A stiff nylon prosthetic hand is slippery where the thumb presses things against its palm. Please design the grip surface for the right hand. It goes on the outside of the painted frame, whose gently curved palm surface is supplied.

Take x from the knuckle line toward the fingers and y toward the thumb. The finger pockets begin at about x = -5. Near x = -15 the palm is free from y = -38 to 40. Toward the wrist an oval window and the thumb's cut-out close in: at x = -50 only y = -22 to 8 is left, and by x = -57 only -14 to 6. The closing fingers need the palm kept low, so stay within 2 mm of the frame's surface. The thumb presses with perhaps 50 N, in any direction, on wet or dry objects. There are 50 hands a year, and they get rained on and washed.

The thumb's 50 N can act along the surface, so the pad needs grip and a sound bond. I mould it in chloroprene rubber to the frame's own curve and glue it on over its whole back. That is roughly 1,900 mm², or under 0.03 MPa on average. But so thin a rubber sheet hardly spreads the load: an object that touches 1 cm² puts 50 N / 100 mm² = 0.5 MPa on the glue beneath it. A cured chloroprene contact adhesive on sound paint holds over 1 MPa in brief shear, so the bond still suffices.

The sheet with its glue line is 0.8 mm thick. Pyramid studs stand 0.7 mm above it, 1.5 mm in all against the 2 mm allowed. They sit 3 mm apart and taper to 1.3 mm square tops. The taper lets them leave the mould, and the channels between them give water somewhere to go.

The outline is broad behind the fingers and narrows to a tongue between window and thumb cut-out, ending at x = -56. It stops at x = -10, short of the finger pockets. A stud is left out where its centre would come within 0.3 mm of the edge.

CAD program (FreeCAD, mm):

```python
"""Right palm pad."""

import math

import FreeCAD as App
import Part
from FreeCAD import Vector

RIGHT = (
    (-138, -26, 47, -14.5, 30.5, 2.1, -9, 13), (-118, -31.5, 48.5, -20.5, 28.5, 2.2, -7.5, 4.5), (-98, -31, 55, -24, 33, 2.4, -9, 1),
    (-75, -35, 58, -25, 33, 2.5, -6, 2), (-52, -42, 58, -21, 33, 2.7, -2, 3), (-32, -44, 57, -17, 28, 3.1, 0, 3),
    (-16, -46, 54, -16, 22, 3.7, 0, 2), (-4, -48, 51, -15, 18, 4.5, 0, 1))
PALM_PAD = ((-56, -4), (-54, 0), (-49, 4), (-41, 7), (-32, 13), (-26, 21), (-23, 30), (-21, 34), (-15, 35), (-11.5, 32), (-10, 25),
            (-10.5, 10), (-11.5, -6), (-13, -21), (-14, -31), (-17, -34), (-26, -34), (-35, -32.5), (-41, -30), (-43, -25), (-45, -17), (-49, -12), (-54, -8))  # x, and y toward the thumb
PALM_PAD_T, GLUE_LINE, STUD_PITCH, STUD_TOP, STUD_H = 0.8, 0.05, 3, 1.3, 0.7
STUD_FIRST, STUD_SKEW, STUD_MARGIN, PALM_STATIONS = -12.5, -3, 0.3, range(-62, -5, 7)


def polar(radius, angle):
    return radius * math.cos(math.radians(angle)), radius * math.sin(math.radians(angle))


def blend(rows, x):
    """The row at x, on curves that pass through the given rows and never overshoot them."""
    k = min(max(sum(row[0] <= x for row in rows) - 1, 0), len(rows) - 2)

    def slope(i, column):
        rates = [(rows[j + 1][column] - rows[j][column]) / (rows[j + 1][0] - rows[j][0]) for j in (max(i - 1, 0), min(i, len(rows) - 2))]
        return 2 * rates[0] * rates[1] / sum(rates) if rates[0] * rates[1] > 0 else 0

    step = rows[k + 1][0] - rows[k][0]
    t = (x - rows[k][0]) / step
    return [(1 + 2 * t) * (1 - t) ** 2 * rows[k][c] + t * t * (3 - 2 * t) * rows[k + 1][c]
            + step * t * (1 - t) * ((1 - t) * slope(k, c) - t * slope(k + 1, c)) for c in range(1, len(rows[0]))]


def oval(angle, fullness):
    c, s = polar(1, angle)
    reach = (abs(c) ** fullness + abs(s) ** fullness) ** (-1 / fullness)
    return reach * c, reach * s


def spot(hand, x, angle, depth=0):
    """The point of a hand's skin at a place, or that deep under it."""
    *edges, fullness, twist, arch = blend(hand, x)
    ahead, behind = blend(hand, x + 0.5), blend(hand, x - 0.5)
    y0, y1, z0, z1 = (edge + depth * math.hypot(1, ahead[k] - behind[k]) * (-1) ** k for k, edge in enumerate(edges))
    u, v = oval(angle, fullness)
    y = (y0 + y1) / 2 + u * (y1 - y0) / 2
    out = (2 * y - edges[0] - edges[1]) / (edges[1] - edges[0])
    return Vector(x, y, (z0 + z1) / 2 + v * (z1 - z0) / 2 + twist * out - arch * out ** 2)


def seat(hand, x, angle, depth=0):
    """The tangent plane there, with z outward and x toward the fingers."""
    along = spot(hand, x + 1, angle, depth) - spot(hand, x - 1, angle, depth)
    around = spot(hand, x, angle + 1, depth) - spot(hand, x, angle - 1, depth)
    normal = around.cross(along)
    return App.Placement(spot(hand, x, angle, depth), App.Rotation(along, normal.cross(along), normal, "ZXY"))


def palm_place(hand, x, y):
    """The place on the palm at x, and y toward the thumb."""
    low, high = 180, 360
    for _ in range(16):
        angle = (low + high) / 2
        low, high = (angle, high) if spot(hand, x, angle).y < y else (low, angle)
    return x, angle


def patch(grid):
    surface = Part.BSplineSurface()
    surface.approximate(Points=grid, DegMin=1, DegMax=3, Continuity=2, Tolerance=0.005, ParamType="ChordLength")
    return surface.toShape()


def slab(outer, inner):
    """A curved layer between two grids of points."""
    skins = [patch(outer), patch(inner)]
    sides = [Part.makeRuledSurface(a, b) for a, b in zip(skins[0].Edges, skins[1].Edges)]
    layer = Part.makeCompound(skins + sides)
    layer.sewShape()
    return Part.makeSolid(layer.Shells[0])


def palm_grid(hand, depth):
    return [[spot(hand, x, angle, depth) for angle in range(205, 336, 10)] for x in PALM_STATIONS]


hand = RIGHT
back = -GLUE_LINE

rim = Part.BSplineCurve()
rim.interpolate(Points=[Vector(x, y, 0) for x, y in PALM_PAD], PeriodicFlag=True)
plan = Part.Face(Part.Wire([rim.toShape()]))

dx, dy = polar(STUD_PITCH, STUD_SKEW)
grid = [(dx * i - dy * j + STUD_FIRST, dy * i + dx * j) for i in range(-16, 1) for j in range(-12, 13)]
studs = [(x, y) for x, y in grid if plan.isInside(Vector(x, y, 0), 1e-6, True)
         and Part.Vertex(x, y, 0).distToShape(plan.OuterWire)[0] > STUD_MARGIN]

foot, height = STUD_PITCH - 0.1, STUD_H + 0.2
stud = Part.makeWedge(-foot / 2, STUD_H - height, -foot / 2, -STUD_TOP / 2, -STUD_TOP / 2,
                      foot / 2, STUD_H, foot / 2, STUD_TOP / 2, STUD_TOP / 2)
stud.rotate(Vector(0, 0, 0), Vector(1, 0, 0), 90)
stud.rotate(Vector(0, 0, 0), Vector(0, 0, 1), -STUD_SKEW)

pad = slab(palm_grid(hand, -PALM_PAD_T), palm_grid(hand, back))
pad = pad.multiFuse([stud.transformed(seat(hand, *palm_place(hand, *place), -PALM_PAD_T).toMatrix()) for place in studs])
pad = pad.common(plan.extrude(Vector(0, 0, -40)))

result = pad
Part.show(result)
```
